This is the front member of a shear's moving beam; it carries the upper blade.

Datum: the middle of the upper cutting edge. x runs along the beam, y to the rear, z up.

- Blade: 3264 long, 70 high, 20 thick, front face at y = 0. Its top falls 1 mm from front to rear. Its edge falls 1.41° towards +x. It must be backed, and seated along its top.
- Blade screws: 21 of M12x30 at 160 pitch, 35 above the edge. They reach 18.5 behind the blade.
- End plates stand at x = ±1637 and must not be touched when the blade's seat is machined, after joining. The cutter is 32 in diameter.
- A box joins the rear at y = 41; its floor lies at z = 57 to 72, its roof ends at z = 272.
- Two lifting blocks, each on two M10 screws at x = ±900 ±17, z = 107.5, carry 2.4 kN each.
- Cutting force: 58.5 kN upwards, anywhere along the edge.
- 60 a year.

The blade needs a solid back with threads in it, so the member is one S355 plate, 40 mm thick. Behind the blade's pocket about 21 mm remains, enough for the 18.5 mm that the screws reach.

Flame cutting suits this thickness and length. The lower edge follows the rake and stops 12 mm above the cutting edge, so the blade always leads. The top is level, which leaves the plate 220 mm high at one end and 300 at the other.

Welding would pull a finished seat out of line, so the seat is milled afterwards, with the beam set up along the rake. Its ledge slopes like the blade's top, 1 mm in 20, so the cutter's head is tilted 2.9° to finish it. The ledge takes the cutting force directly, and the screws only clamp. At each end a notch 22 mm wide and 78 above the edge lets the 32 mm cutter run out before it reaches the end plate.

The 21 M12 threads go right through. They are drilled and tapped after welding, because the five at x = -800 to -1440 come out against the edge of the box's floor; there the drill runs on about 8 mm into it, to give the tap room. The floor stops short of the thread at x = -1600. The four M10 holes for the lifting blocks are 25 mm deep.

The part in build123d (millimetres):

```python
"""Beam plate. The datum, the middle of the cutting edge, lies at y = 0.16, z = 972.16."""

from math import radians, sin, tan
from build123d import *

PX = (1, 0, 0)
PY = (0, 1, 0)
PZ = (0, 0, 1)
ORIGIN = (0, 0, 0)
SIDES = (-1, 1)
CUT = Mode.SUBTRACT


def point(frame, x, y, z):
    return tuple((frame * Pos(x, y, z)).position)


def on(frame, y, z):
    """(y, z) of a place in a frame that is slanted about x."""
    return point(frame, 0, y, z)[1:]


def spaced(count, pitch):
    return [(k - (count - 1) / 2) * pitch for k in range(count)]


TABLE_Z = 920
LEAN_ANGLE = 1.5
LEAN = Pos(0, 0, TABLE_Z) * Rot(LEAN_ANGLE, 0, 0) * Pos(0, 0, -TABLE_Z)  # the blade draws back as it falls
BLADE_L, BLADE_H, BLADE_T, BLADE_BEVEL = 3264, 70, 20, 1
BLADE_HOLES = [(x, 0, -BLADE_H / 2) for x in spaced(21, 160)]
RAKE, GAP, OPENING = 1.41, 0.16, 12
UPPER_BLADE = Pos(0, GAP, TABLE_Z + OPENING + BLADE_L / 2 * sin(radians(RAKE))) * Rot(0, RAKE, 0) * Rot(180, 0, 0)
BEAM_X = 1637
BEAM_TOP = 1245
BEAM_Y = 1
BEAM_T = 40
BEAM_PLATE_TOP = BEAM_TOP - 1
BLADE_STAND = 12  # how far the upper blade stands below its beam
RUN_OUT_X, RUN_OUT_H = 1615, BLADE_H + 8  # notches in which the seat's cutter of 32 runs out, short of the beam's ends
HOLD_BACK = -9
LIFTER_X = 900
LIFT_Z = 1092
LIFTER_H = 25
LIFTER_Z = on(LEAN.inverse(), HOLD_BACK, LIFT_Z)[1] - LIFTER_H / 2
LIFTER_HOLES = spaced(2, 34)


def at(place, way=PZ, across=None):
    """A place whose z points that way."""
    return Location(Plane(origin=place, x_dir=across, z_dir=way))


def row(places, way=PZ, across=None):
    return [at(place, way, across) for place in places]


def boss(d, length, places=(ORIGIN,), way=PZ, mode=Mode.ADD):
    with Locations(*row(places, way)):
        Cylinder(d / 2, length, align=(Align.CENTER, Align.CENTER, Align.MIN), mode=mode)


def drill(d, depth, places=(ORIGIN,), way=PZ):
    boss(d, depth, places, way, CUT)


def outline(plane, corners):
    """A sketch through corners (u, v) or (u, v, radius)."""
    with BuildSketch(plane) as sketch:
        with BuildLine():
            Polyline(*[corner[:2] for corner in corners], close=True)
        make_face()
        for u, v, radius in (corner for corner in corners if len(corner) == 3):
            fillet(sketch.vertices().sort_by_distance((u, v, 0))[0], radius)
    return sketch.sketch


def along_x(corners, x0, x1, mode=Mode.ADD):
    extrude(outline(Plane.YZ.offset(x0), corners), x1 - x0, dir=PX, mode=mode)


def along_y(corners, y0, y1, mode=Mode.ADD):
    extrude(outline(Plane.XZ.offset(-y0), corners), y1 - y0, dir=PY, mode=mode)


def blade_bar(length):
    """The blade's section, with its cutting edge on the x axis: both narrow faces fall away from their edges."""
    with BuildPart() as p:
        along_x([(0, 0), (-BLADE_T, -BLADE_BEVEL), (-BLADE_T, BLADE_BEVEL - BLADE_H), (0, -BLADE_H)], -length / 2, length / 2)
    return p.part


def beam_plate_outline():
    """Corners (x, z): the lower edge follows the rake, and is notched at both ends."""
    def over_edge(x, height, *radius):
        return x, UPPER_BLADE.position.Z - x * tan(radians(RAKE)) + height, *radius
    left, right = ([over_edge(s * RUN_OUT_X, BLADE_STAND), over_edge(s * RUN_OUT_X, RUN_OUT_H, 6), over_edge(s * BEAM_X, RUN_OUT_H), (s * BEAM_X, BEAM_PLATE_TOP)] for s in SIDES)
    return right + left[::-1]


with BuildPart() as p:
    along_y(beam_plate_outline(), BEAM_Y, BEAM_Y + BEAM_T)
    with Locations(UPPER_BLADE):
        add(blade_bar(BLADE_L), mode=CUT)
    drill(12, BEAM_Y + BEAM_T, [point(UPPER_BLADE, *hole) for hole in BLADE_HOLES], PY)
    drill(10, 25, [(s * LIFTER_X + x, BEAM_Y, LIFTER_Z) for s in SIDES for x in LIFTER_HOLES], PY)

result = p.part
```
